- Upper cover of a camera drone: guards boards and wires from knocks and lets cooling air through.
- Datum: craft centre on the deck's top face; y is negative forward.
- Deck: M3 threads at (±69.5, -10), (±46.3, 46.3) and (0, 78).
- Two upright frames, outer faces at x ±30.5, y -94.5 to 24. Pivot heads reach x ±33.1 at y 18. A camera cradle swings between the frames, so that space stays open above.
- The frames also take an M4 screw at y -90.5, z 45.5 and an M3 at y -75.5, z 15.5, both from the side.
- The camera's two clamp screws, on 9 mm washers, slide along the frames' outer faces from y -25.5 to -63 at z 5, then up to z 40.5; their heads reach x ±33.5. M3 index screws, with heads 5.7 mm across, are moved from hole to hole beside them at y -68.5, up to z 42.5. Both need room, and a way in from the side for the key and for the index screws themselves.
- Carries two XT30 sockets at (±8.3, 55): flange 10.5 x 27, body 6 x 11.5, M2 screws 20 apart.
- Keep clear of antenna washers, 10 mm across, at (±72.7, 0), and of 203 mm propellers centred at (±136, ±136), z 28.5.
- Outdoors, -10 to 40 °C; 300 a year.

This is a large thin cover that must fit the same way each time and survive handling, so I mould it in PC-ABS with a 2 mm wall. The front mouth has a 3.6 mm lip, since that edge is free. A plain lip would hang up to 1.5 mm into the way of the highest index screw's head, and that screw couldn't go in with the cover on. So the lip's underside has a round groove, 6.5 mm across, along that screw's axis; it clears the head by 0.4 mm and leaves 1.7 mm of wall.

Everything opens along one upward pull: the walls have at least 0.7 degrees of draft and the tongues on the frames 0.55, and the side gaps and seven louvres a side are shaped to suit. The mould then needs only two halves. The sockets' openings, the ribs, the ears and the deck screw holes are short, but with straight sides they would drag on the steel as the mould opens. They have 0.7 degrees too, which takes under 0.05 mm a side. The marks and recesses in the outer face are about 1 mm deep at most and stay straight. Air comes in at the sides, crosses the boards and leaves by the louvres.

The top is open between the frames and widens to x ±33.7 around the pivot heads. A tongue reaches down each frame to its two side screws; it is 2.5 mm thick at the upper one and, through its draft, 1.9 mm at the lower. Those holes, and the ones for the sockets' inserts, don't lie along the pull and are drilled in a jig.

Two outer ears and three wells end in 2 mm feet for the deck screws. Under the sockets the wall grows to a 3.4 mm boss, so the M2 inserts have depth. The seam lines are 0.5 mm deep and leave 1.5 mm of wall.

CAD program (FreeCAD, mm):

```python
"""Shell. z = 0 lies 11.5 below the deck's top face; x and y are measured as in the brief."""

import math
import FreeCAD as App
import Part
from FreeCAD import Vector

SIDES = (1, -1)
M3_CLEAR = 3.4
M4_CLEAR = 4.5
PLATE_T = 4
BODY_GAP = 15
DECK = BODY_GAP / 2 + PLATE_T
FRAME_INSIDE, FRAME_T = 25.5, 5
FRAME_OUTSIDE = FRAME_INSIDE + FRAME_T
NOSE_SCREW, FANG_SCREW = (-90.5, 57), (-75.5, 27)
SHELL_WALL, DRAFT = 2, 0.7
DRAFT_SLOPE = math.tan(math.radians(DRAFT))
SHELL_LIP, SHELL_LIP_W, SEAM_W, SEAM_DEPTH, RIVET_D = 3.6, 3, 0.8, 0.5, 1.3
REAR_DECK = ((0, 18, 43.2), (0, 0.283, 1))
VENT_FACET = ((48, 20, 41), (0.494, 0.49, 1))
WING = ((52, -4, 43.2), (1, 0.075, 0.5))
SHELL_FACETS = [((0, 0, 61.5), (0, 0, 1)), ((34, -25, 52.7), (0.14, 0.155, 1)), ((34, -25, 52.7), (0.14, 0.225, 1)), REAR_DECK, VENT_FACET, WING]
SHELL_WALLS = [((66, 0, DECK), (1, 0, 0.02)), ((66, 23, DECK), (1, 0.608, 0.02))]
SHELL_MOUTH = [(33.8, -86), (36, -74), (40, -60), (48.8, -38), (70, -10)]
SHELL_TAIL = [(70, 97.5), (19, 97.5), (10, 94.5), (-5, 93)]
SHELL_OPENING = [(-5, -100), (FRAME_OUTSIDE + 0.3, -100), (FRAME_OUTSIDE + 0.3, 12), (33.7, 12), (33.7, 25.4), (19.5, 25.4), (14.2, 36.2), (-5, 36.2)]
SHELL_SIDE_GAPS = [[(24, DECK), (41, DECK), (40, 24)], [(61, DECK), (86, DECK), (85.7, 15), (61.7, 20)]]  # edges drafted
SHELL_EAR, SHELL_EAR_R, SHELL_FOOT_T = (69.5, -10), 3.6, 2
SHELL_WELLS, WELL_D = [(46.3, 46.3), (0, 78)], 6.4
FANG = [(-94.7, 61.5, 4), (-94.7, 53, 4), (-86.5, 52, 3), (-78.3, 23.3, 3), (-72, 23.3, 3), (-71.5, 61.5)]
FANG_T, FANG_DRAFT = 2.5, 0.55  # drafted for the mould
FANG_OUTSIDE = FRAME_OUTSIDE + FANG_T
INDEX_TOP, INDEX_WAY_D = (-68.5, 54), 6.5  # the highest index screw, and the way in for its 5.7 head
SIDE_GAP_FROM, WING_SEAM_W, WING_RIVET_D = 18, 0.5, 0.9
# A seam that runs into another stops 0.1 short of its middle line
SHELL_SEAMS = [[(33, -70), (33, 27.5), (20, 27.5)], [(33.1, 17), (46.9, 17)], [(33.1, -20.9), (46.9, -7.1)], [(33.1, -15.9), (45.5, -3.5), (45.5, 15)],
               [(47, -34), (47, 19), (16.5, 75), (9.8, 88)], [(33.5, 54.5), (44, 59.5)], [(48, 22.5), (55.5, 36)], [(13.8, 89), (21.3, 92.8)], [(12.8, 91.6), (18.8, 94.7)]]
WING_SEAMS = [[(-30, 48.5), (17, 38.5), (36, 27)], [(-29, 46), (-10.5, 19.5)]]
SHELL_RIVETS = [(35, -64.5), (35, -45.5), (35, -25), (35, -10), (35, 13.5), (43.5, 13.5), (43.5, -0.5), (45, -38), (35, 20), (43.5, 20), (30.5, 30),
                (35, 37), (30.5, 44.5), (18.5, 68.5), (48.5, 27), (42, 40), (52, 40.5), (35, 52.5), (43.3, 55.8)]
WING_RIVETS = [(-24, 44), (-4, 40), (-7, 20), (20, 19), (32, 27)]
SHELL_RIBS, RIB_W, RIB_H = [(20.3, 35, 55), (25, 35, 49)], 1.4, 2.2
LOUVRE_FIRST, LOUVRE_ANGLE, LOUVRE_PITCH, LOUVRE_LENGTH, LOUVRE_WIDTHS = (36.3, 60.5), 121, 5.2, 8.5, [3.4] * 6 + [1.4]
WELL_RING_D = 8.6
OUTLET_BOSS_T, OUTLET_INSERT_HOLE = 3.4, 3
TAIL_NOTCH, TAIL_NOTCH_DEPTH, TAIL_RIB_X = [(0, 83), (11, 98), (0, 98)], 1, 3.3
OUTLET_X = 8.3
OUTLET_Y = 55
OUTLET_HOLES = 20
OUTLET_FLANGE = (10.5, 27, 2)
OUTLET_BODY = (6, 11.5)
OUTLET_SINK = 0.6


def polygon(points):
    return Part.Face(Part.makePolygon(points + points[:1]))


def joined(corners):
    """A closed wire through corners, each a single point or the three points of an arc."""
    edges = []
    for before, corner in zip(corners[-1:] + corners[:-1], corners):
        edges.append(Part.LineSegment(before[-1], corner[0]).toShape())
        if len(corner) == 3:
            edges.append(Part.Arc(*corner).toShape())
    return Part.Wire(edges)


def outline(x, corners):
    """A face across X, through (y, z) or (y, z, corner radius)."""
    points = [Vector(x, corner[0], corner[1]) for corner in corners]
    path = []
    for k, corner in enumerate(corners):
        point = points[k]
        if len(corner) == 2:
            path.append((point,))
            continue
        radius = corner[2]
        a = (points[k - 1] - point).normalize()
        b = (points[(k + 1) % len(points)] - point).normalize()
        half = a.getAngle(b) / 2
        reach = radius / math.tan(half)
        middle = (a + b).normalize() * (radius / math.sin(half) - radius)
        path.append((point + a * reach, point + middle, point + b * reach))
    return Part.Face(joined(path))


def symmetric(half):
    """The corners of a whole outline, from those on its +x side."""
    return [*half, *[(-x, *rest) for x, *rest in reversed(half)]]


def turned(point, angle):
    a = math.radians(angle)
    return point[0] * math.cos(a) - point[1] * math.sin(a), point[0] * math.sin(a) + point[1] * math.cos(a)


def moved(point, by):
    return point[0] + by[0], point[1] + by[1]


def mitred(before, point, after, by):
    """A corner of an outline, with both its sides moved to their right."""
    u, v = (point - before).normalize(), (after - point).normalize()
    a, b = Vector(u.y, -u.x, 0), Vector(v.y, -v.x, 0)
    return point + (a + b) * (by / (1 + a.dot(b)))


def stroke(line, width, z):
    """The outline of a round-ended stroke along a polyline."""
    walk = [Vector(x, y, z) for x, y in line]
    walk = walk + walk[-2:0:-1]  # there and back
    corners = []
    for before, point, after in zip(walk[-1:] + walk[:-1], walk, walk[1:] + walk[:1]):
        u, v = (point - before).normalize(), (after - point).normalize()
        if u.cross(v).z < -1e-6:
            corners.append((mitred(before, point, after, width / 2),))
        else:
            corners.append((point + Vector(u.y, -u.x, 0) * (width / 2),
                            point + (u - v).normalize() * (width / 2),
                            point + Vector(v.y, -v.x, 0) * (width / 2)))
    return joined(corners)


def tapered(corners, z, height, taper):
    """A prism over a counter-clockwise outline, narrowing upward by an angle."""
    inward = height * math.tan(math.radians(taper))
    foot = [Vector(x, y, z) for x, y in corners]
    top = [mitred(before, point, after, -inward) + Vector(0, 0, height)
           for before, point, after in zip(foot[-1:] + foot[:-1], foot, foot[1:] + foot[:1])]
    sides = [polygon([foot[k - 1], foot[k], top[k], top[k - 1]]) for k in range(len(foot))]
    return Part.Solid(Part.Shell([polygon(foot), polygon(top)] + sides))


def facet(point_and_normal, inset=0):
    """A placement on a facet, with its Z along the normal."""
    point, normal = point_and_normal
    turn = App.Rotation(Vector(0, 0, 1), Vector(*normal))
    return App.Placement(Vector(*point) - turn.multVec(Vector(0, 0, inset)), turn)


def above(plane):
    """A large block that stands on a plane."""
    block = Part.makeBox(400, 400, 400, Vector(-200, -200, 0))
    block.Placement = plane
    return block


OUTLET_Z = REAR_DECK[0][2] - REAR_DECK[1][1] * (OUTLET_Y - REAR_DECK[0][1])
OUTLET_SEAT = facet(((OUTLET_X, OUTLET_Y, OUTLET_Z), REAR_DECK[1]), OUTLET_SINK)


def shell_hull(inset, mouth_back=0):
    """The left half of the shell as a solid, up to its facets moved in by inset; it runs on a little past the middle."""
    plan = [(-5, SHELL_MOUTH[0][1]), *[(x - mouth_back, y + mouth_back / 2) for x, y in SHELL_MOUTH], *SHELL_TAIL]
    solid = tapered(plan, DECK, 60, DRAFT)
    for face in SHELL_FACETS + SHELL_WALLS:
        solid = solid.cut(above(facet(face, inset)))
    return solid


def outlet_flange(play=0):
    width, length, corner = OUTLET_FLANGE[0] / 2 + play, OUTLET_FLANGE[1] / 2 + play, 2.2
    corners = symmetric([(width - corner, -length), (width, corner - length), (width, length - corner), (width - corner, length)])
    return [moved(point, (OUTLET_SEAT.Base.x, OUTLET_SEAT.Base.y)) for point in corners]


def drafted(x, y, z, diameter, height=40):
    """A round that widens upward from z."""
    return Part.makeCone(diameter / 2, diameter / 2 + height * DRAFT_SLOPE, height, Vector(x, y, z))


def fang_lean(z):
    return abs(z - NOSE_SCREW[1]) * math.tan(math.radians(FANG_DRAFT))


def shell_fang():
    """Thickest at the upper screw, and drafted from there both ways."""
    heights = (DECK, NOSE_SCREW[1], SHELL_FACETS[0][0][2])
    fang = outline(FRAME_OUTSIDE - 1, FANG).extrude(Vector(FANG_T + 2, 0, 0))
    section = polygon([Vector(FANG_OUTSIDE - fang_lean(z), 0, z) for z in heights]
                      + [Vector(FRAME_OUTSIDE + fang_lean(z), 0, z) for z in reversed(heights)])
    fang = fang.common(section.extrude(Vector(0, -100, 0)))
    return fang.cut(above(facet(SHELL_FACETS[1])))


def shell_rib(x, front, back):
    """A rib on the rear deck, RIB_W wide at its foot and drafted upward."""
    on_deck = lambda y, up: (y, REAR_DECK[0][2] - REAR_DECK[1][1] * (y - REAR_DECK[0][1]) + up)
    side_view = [on_deck(front, -0.5), on_deck(back, -0.5), on_deck(back - 1.5, RIB_H), on_deck(front + 0.1, 0.3)]
    rib = outline(x - RIB_W, side_view).extrude(Vector(2 * RIB_W, 0, 0))
    for side in SIDES:
        rib = rib.cut(above(facet(((x + side * RIB_W / 2, *REAR_DECK[0][1:]), (side, DRAFT_SLOPE * REAR_DECK[1][1], DRAFT_SLOPE)))))
    return rib


def on_wing(y, z):
    """A point of the wing, seen from the side, in plan."""
    (x0, y0, z0), (_, aft, up) = WING
    return x0 - aft * (y - y0) - up * (z - z0), y


def shell_engraving():
    z = DECK + 6
    outlines = [stroke(seam, SEAM_W, z) for seam in SHELL_SEAMS]
    outlines += [stroke([on_wing(*point) for point in seam], WING_SEAM_W, z) for seam in WING_SEAMS]
    cutters = [Part.Face(wire).extrude(Vector(0, 0, 60)) for wire in outlines]
    cutters += [Part.makeCylinder(RIVET_D / 2, 60, Vector(x, y, z)) for x, y in SHELL_RIVETS]
    cutters += [Part.makeCylinder(WING_RIVET_D / 2, 60, Vector(*on_wing(*point), z)) for point in WING_RIVETS]
    engraving = cutters[0].multiFuse(cutters[1:]).removeSplitter()
    return engraving.cut(shell_hull(SEAM_DEPTH))


def shell_drillings():
    """The holes that are drilled in the left half of the moulding."""
    drillings = []
    depth = OUTLET_BOSS_T + 1.5
    for end in SIDES:
        hole = Part.makeCylinder(OUTLET_INSERT_HOLE / 2, depth)
        hole.Placement = OUTLET_SEAT * App.Placement(Vector(0, end * OUTLET_HOLES / 2, -depth), App.Rotation())
        drillings.append(hole)
    for point, diameter in ((NOSE_SCREW, M4_CLEAR), (FANG_SCREW, M3_CLEAR)):
        drillings.append(Part.makeCylinder(diameter / 2, FANG_T + 2, Vector(FANG_OUTSIDE + 1, *point), Vector(-1, 0, 0)))
    return drillings


def shell_moulding():
    """Air enters under the two wings, passes over the boards and leaves by the louvres."""
    seat = OUTLET_SEAT.Base
    well_x, well_y = SHELL_WELLS[0]
    boss_d = WELL_D + 2 * SHELL_WALL - 0.8

    shell = shell_hull(0).common(above(facet(((0, 0, 0), (1, 0, 0)))))
    shell = shell.cut(shell_hull(SHELL_LIP))
    shell = shell.cut(shell_hull(SHELL_WALL, SHELL_LIP_W))
    for gap in SHELL_SIDE_GAPS:
        shell = shell.cut(outline(SIDE_GAP_FROM, gap).extrude(Vector(50, 0, 0)))

    # Bosses, which end within the wall
    core = shell_hull(SHELL_WALL / 2)
    outlet_boss = tapered(outlet_flange(1), seat.z - 9, 16, -DRAFT)
    outlet_boss = outlet_boss.common(above(OUTLET_SEAT * App.Placement(Vector(0, 0, -OUTLET_BOSS_T), App.Rotation())))
    for boss in (outlet_boss, drafted(well_x, well_y, DECK, boss_d)):
        shell = shell.fuse(boss.common(core)).removeSplitter()

    dimple = polygon([Vector(x, y, DECK) for x, y in outlet_flange(0.5)]).extrude(Vector(0, 0, 40))
    dimple = dimple.common(above(OUTLET_SEAT))
    notch = polygon([Vector(x, y, DECK) for x, y in TAIL_NOTCH]).extrude(Vector(0, 0, 40))
    notch = notch.cut(Part.makeBox(RIB_W, 30, 40, Vector(TAIL_RIB_X - RIB_W / 2, TAIL_NOTCH[1][1] - 15, DECK)))
    notch = notch.common(above(facet(REAR_DECK, TAIL_NOTCH_DEPTH)))
    well = drafted(well_x, well_y, DECK + SHELL_FOOT_T, WELL_D)
    opening = tapered(SHELL_OPENING, 30, 35, -DRAFT)
    for cutter in (shell_engraving(), dimple, notch, well, opening):
        shell = shell.cut(cutter)

    # Louvres
    for k, width in enumerate(LOUVRE_WIDTHS):
        along = k * LOUVRE_PITCH + (width - LOUVRE_WIDTHS[0]) / 2
        corners = [(along - width / 2, -LOUVRE_LENGTH / 2), (along + width / 2, -LOUVRE_LENGTH / 2),
                   (along + width / 2, LOUVRE_LENGTH / 2), (along - width / 2, LOUVRE_LENGTH / 2)]
        corners = [moved(turned(corner, LOUVRE_ANGLE), LOUVRE_FIRST) for corner in corners]
        shell = shell.cut(tapered(corners, DECK + 7, 20, -DRAFT))

    # Ribs on the rear deck
    for rib in SHELL_RIBS:
        shell = shell.fuse(shell_rib(*rib)).removeSplitter()

    # Opening for the power outlet
    width, length = (OUTLET_BODY[0] + 0.5) / 2, (OUTLET_BODY[1] + 1.2) / 2
    corners = [moved(corner, (seat.x, seat.y - 0.6)) for corner in symmetric([(width, -length), (width, length)])]
    shell = shell.cut(tapered(corners, seat.z - 6, 14, -DRAFT))

    # Ear, screw holes and the fang that reaches down the side frame
    ear = Part.makeLoft([stroke([SHELL_EAR, (SHELL_EAR[0] - 1.8, SHELL_EAR[1])], 2 * (SHELL_EAR_R - up * DRAFT_SLOPE), DECK + up)
                         for up in (0, SHELL_FOOT_T)], True, True)
    shell = shell.fuse(ear).removeSplitter()
    for x, y in (SHELL_EAR, SHELL_WELLS[0]):
        shell = shell.cut(drafted(x, y, DECK, M3_CLEAR, SHELL_FOOT_T))
    shell = shell.fuse(shell_fang()).removeSplitter()

    # Groove under the lip for the highest index screw; the lip lies above its axis, so it opens downward
    shell = shell.cut(Part.makeCylinder(INDEX_WAY_D / 2, 10, Vector(FANG_OUTSIDE, *INDEX_TOP), Vector(1, 0, 0)))

    for drilling in shell_drillings():
        shell = shell.cut(drilling)
    shell = shell.fuse(shell.mirror(Vector(0, 0, 0), Vector(1, 0, 0))).removeSplitter()

    # The well on the middle plane, with its engraved ring
    x, y = SHELL_WELLS[1]
    boss = drafted(x, y, DECK, boss_d).cut(above(facet(REAR_DECK, SHELL_WALL / 2)))
    shell = shell.fuse(boss).removeSplitter()
    ring = Part.makeCylinder(WELL_RING_D / 2, 60, Vector(x, y, DECK)).common(above(facet(REAR_DECK, SEAM_DEPTH)))
    for cutter in (ring, drafted(x, y, DECK + SHELL_FOOT_T, WELL_D), drafted(x, y, DECK, M3_CLEAR, SHELL_FOOT_T)):
        shell = shell.cut(cutter)
    return shell


result = shell_moulding()
Part.show(result)
```
